The front sensor panel of a delivery robot: one piece that aims and protects four devices.

- Datum: centre of its outer face; u across, v up. The face leans back 4°.
- Opening in the surrounding band: 212.6 x 80.6 mm. Fixing points at u ±117, v ±28, on bosses that end 12 mm behind the face, with holes for 2.9 mm tapping screws.
- Depth camera 90 x 25 x 25 mm, M3 holes 45 apart, 58° vertical view. It must see from within 2° of the horizon down to the ground 0.5 m ahead; the face is 664 mm above ground and about 26 mm behind the nose's foremost point.
- Distance sensor 116 x 17 x 14 mm, M3 holes 90 apart, looking straight out.
- Both have these holes in their backs, with a USB plug of up to 11 x 6 mm in the middle.
- Round camera, 18 mm body; push button, 19 mm thread.
- 70 mm free behind the face. Rain, IP54.
- 40 a year.

Four devices at two angles share 212 x 80 mm, so the pockets run into each other behind the face. Sintered PA12 allows that without tooling, and it can be dyed black.

The depth camera takes the upper middle, 18 mm behind the face. It is dipped 30° from level, which is 34° from this leaning face. Its view then runs from 1° below the horizon to the ground about 0.36 m ahead of the nose. The bay widens toward the mouth. The distance sensor lies below it, 10 mm deep, and its top forms the bay's floor.

Both sit in boxes with 2.5 mm walls and 4 mm backs, with a recess for a seal round screws and plug. The button stands to one side at u -79, in a sunk seat. The round camera stands at u 80 in a collar that rises 3 mm.

Four ears reach behind the band's bosses and are screwed from inside, so no fixing shows. The deepest corner lies about 51 mm behind the face.

The part in CadQuery (millimetres):

```python
"""Bezel."""

import math
import cadquery as cq

WALL = 3                                   # the face, and how far each box stands out round its sensor
NOSE_LEAN = 4
FLANGE = 2.5
BEZEL_W = 212
BEZEL_H = 80
BEZEL_SCREWS = (234, 56)
BEZEL_BEVEL = 1                            # round its face
CAMERA, CAMERA_HOLES = (90, 25, 25), 45    # stereo depth camera with two M3 holes
CAMERA_V, CAMERA_DEPTH, CAMERA_DIP = 17, 18, 30      # with its 58 degrees, it sees from 1 degree below the horizon to the ground 0.36 m ahead of the nose
CAMERA_BAY = ((-63, 60), 33)               # its mouth: across, and upper edge
BEZEL_BOSS, BEZEL_EAR = 12, (16, 8)        # depth of the band's bosses; width and thickness of the ears behind them
SENSOR_FLOOR, SENSOR_RECESS, SENSOR_PLUG = 4, 2, (16, 9)      # behind each sensor: wall, recess for its seal, way for its plug
BAR, BAR_V, BAR_DEPTH, BAR_HOLES = (116, 17, 14), -14, 10, 90
BAR_BAY = ((-96, -43), (88, -43), (66, -2), (-84, -2))      # its mouth, which runs out into the band
BUTTON_X, EYE_X, EYE_D, EYE_RISE = -79, 80, 18, 3
EYE_RELIEF, EYE_RELIEF_AT, EYE_RELIEF_DEPTH = ((94, 26), (122, -8), (100, -37), (90, -37), (72, 2)), (101, 2), 2.5      # the facets beside the eye: their outline and deepest place
CLEAR = {3: 3.4, 4: 4.5, 5: 5.5, 6: 6.6, 8: 9}


def sin(angle):
    return math.sin(math.radians(angle))


def cos(angle):
    return math.cos(math.radians(angle))


def rod(d, start, end, x):
    """A cylinder along Z, level with the camera."""
    return cq.Workplane("XY", origin=(x, CAMERA_V, start)).circle(d / 2).extrude(end - start)


def rounded(plane, width, height, radius, start, end):
    """A block with round corners, from start to end along the plane's normal."""
    face = cq.Sketch().rect(width, height).vertices().fillet(radius)
    return cq.Workplane(plane).workplane(offset=start).placeSketch(face).extrude(end - start)


def span(size, middle=0):
    return middle - size / 2, middle + size / 2


def flare(mouth, depth, floor):
    """A pocket from its mouth in the face down to its floor."""
    return (
        cq.Workplane("XY")
        .polyline(mouth).close()
        .workplane(offset=-depth)
        .polyline(floor).close()
        .loft(ruled=True)
    )


def box_corners(u, v):
    return [(u[0], v[0]), (u[1], v[0]), (u[1], v[1]), (u[0], v[1])]


def sensor_box(plane, size, grow):
    return rounded(plane, size[0] + 2 * grow, size[1] + 2 * grow, 2, -size[2] - SENSOR_FLOOR, 0)


def sensor_seat(plane, size, holes):
    """The room of a sensor whose face lies in the plane, the recess for its seal with two bosses left standing, its screw holes and the way for its plug."""
    back = -size[2]
    room = rounded(plane, size[0] + 1, size[1] + 1, 1, back, 0.5)
    recess = (
        cq.Workplane(plane).workplane(offset=back - SENSOR_RECESS)
        .slot2D(size[0] - 8, size[1] - 1)
        .pushPoints([(-holes / 2, 0), (holes / 2, 0)]).circle(8 / 2)
        .extrude(SENSOR_RECESS)
    )
    ways = (
        cq.Workplane(plane).workplane(offset=back - 12)
        .slot2D(*SENSOR_PLUG)
        .pushPoints([(-holes / 2, 0), (holes / 2, 0)]).circle(CLEAR[3] / 2)
        .extrude(12)
    )
    return room.union(recess).union(ways)


def bar_bay(g=0):
    mouth = [(u + math.copysign(g, u), v + math.copysign(g, v - BAR_V)) for u, v in BAR_BAY]
    return flare(mouth, BAR_DEPTH + g, box_corners(span(BAR[0] + 3 + 2 * g), span(BAR[1] + 2 + 2 * g, BAR_V)))


def eye_relief():
    (u0, v0), floor = EYE_RELIEF_AT, 0.3
    return flare(EYE_RELIEF, EYE_RELIEF_DEPTH, [(u0 + floor * (u - u0), v0 + floor * (v - v0)) for u, v in EYE_RELIEF])


BEZEL_CAMERA = cq.Plane((0, CAMERA_V, -CAMERA_DEPTH), (1, 0, 0), (0, -sin(CAMERA_DIP + NOSE_LEAN), cos(CAMERA_DIP + NOSE_LEAN)))
BEZEL_BAR = cq.Plane((0, BAR_V, -BAR_DEPTH), (1, 0, 0), (0, 0, 1))


def camera_bay(g=0):
    """It widens from the dipped camera to its mouth; its floor is the top of the bar."""
    (left, right), brow = CAMERA_BAY
    top, foot = (BEZEL_CAMERA.toWorldCoords((0, s * (CAMERA[1] / 2 + 1.5 + g), -g)) for s in (1, -1))
    floor, half = BAR_V + BAR[1] / 2 - g, CAMERA[0] / 2 + 2 + g
    side = (
        cq.Workplane("YZ")
        .polyline([(brow + g, 0), (top.y, top.z), (foot.y, foot.z), (floor, -BAR_DEPTH - BAR[2] - g), (floor, 0)])
        .close()
        .extrude(BEZEL_W / 2, both=True)
    )
    plan = (
        cq.Workplane("XZ")
        .polyline([(left - g, 0), (right + g, 0), (half, foot.z - 1), (-half, foot.z - 1)])
        .close()
        .extrude(BEZEL_H / 2, both=True)
    )
    return side.intersect(plan)


bezel = (
    rounded("XY", BEZEL_W, BEZEL_H, 1.5, -WALL, 0)
    .union(bar_bay(WALL))
    .union(cq.Workplane("XY").polyline(EYE_RELIEF).close().extrude(-EYE_RELIEF_DEPTH - FLANGE))
    .intersect(rounded("XY", BEZEL_W, BEZEL_H, 1.5, -BAR_DEPTH - WALL, 0))
    .faces(">Z").edges().chamfer(BEZEL_BEVEL)
    .union(camera_bay(FLANGE))
    .union(sensor_box(BEZEL_CAMERA, CAMERA, WALL))
    .union(sensor_box(BEZEL_BAR, BAR, WALL))
)

# ears behind the band's bosses
edge, foot = BEZEL_W / 2 - 1, -BEZEL_BOSS - BEZEL_EAR[1]
inner, outer = edge - BEZEL_EAR[1], BEZEL_SCREWS[0] / 2 + 5
for end, top in ((edge, -1), (outer, -BEZEL_BOSS)):
    bezel = bezel.union(
        cq.Workplane("XY", origin=(0, 0, foot))
        .rarray(inner + end, BEZEL_SCREWS[1], 2, 2)
        .rect(end - inner, BEZEL_EAR[0])
        .extrude(top - foot)
    )

bezel = bezel.cut(eye_relief())

eye = (
    cq.Workplane("XZ", origin=(EYE_X, CAMERA_V, 0))
    .polyline([(0, -12), (13, -12), (13, -WALL), (20, -WALL), (20, 0), (15, EYE_RISE), (0, EYE_RISE)])
    .close()
    .revolve(360, (0, 0, 0), (0, 1, 0))
)
bezel = bezel.union(eye).union(rod(31, -6, -1, BUTTON_X))

bezel = (
    bezel
    .cut(camera_bay())
    .cut(bar_bay())
    .cut(sensor_seat(BEZEL_CAMERA, CAMERA, CAMERA_HOLES))
    .cut(sensor_seat(BEZEL_BAR, BAR, BAR_HOLES))
    .cut(
        cq.Workplane("XY", origin=(0, 0, foot))
        .rarray(*BEZEL_SCREWS, 2, 2)
        .circle(CLEAR[3] / 2)
        .extrude(BEZEL_EAR[1])
    )
)
for d, x, start, end in ((EYE_D + 0.2, EYE_X, -13, 5), (23, EYE_X, 1, 5), (19.3, BUTTON_X, -7, 0), (24, BUTTON_X, -3, 1), (27, BUTTON_X, -20, -6)):
    bezel = bezel.cut(rod(d, start, end, x))

result = bezel
```
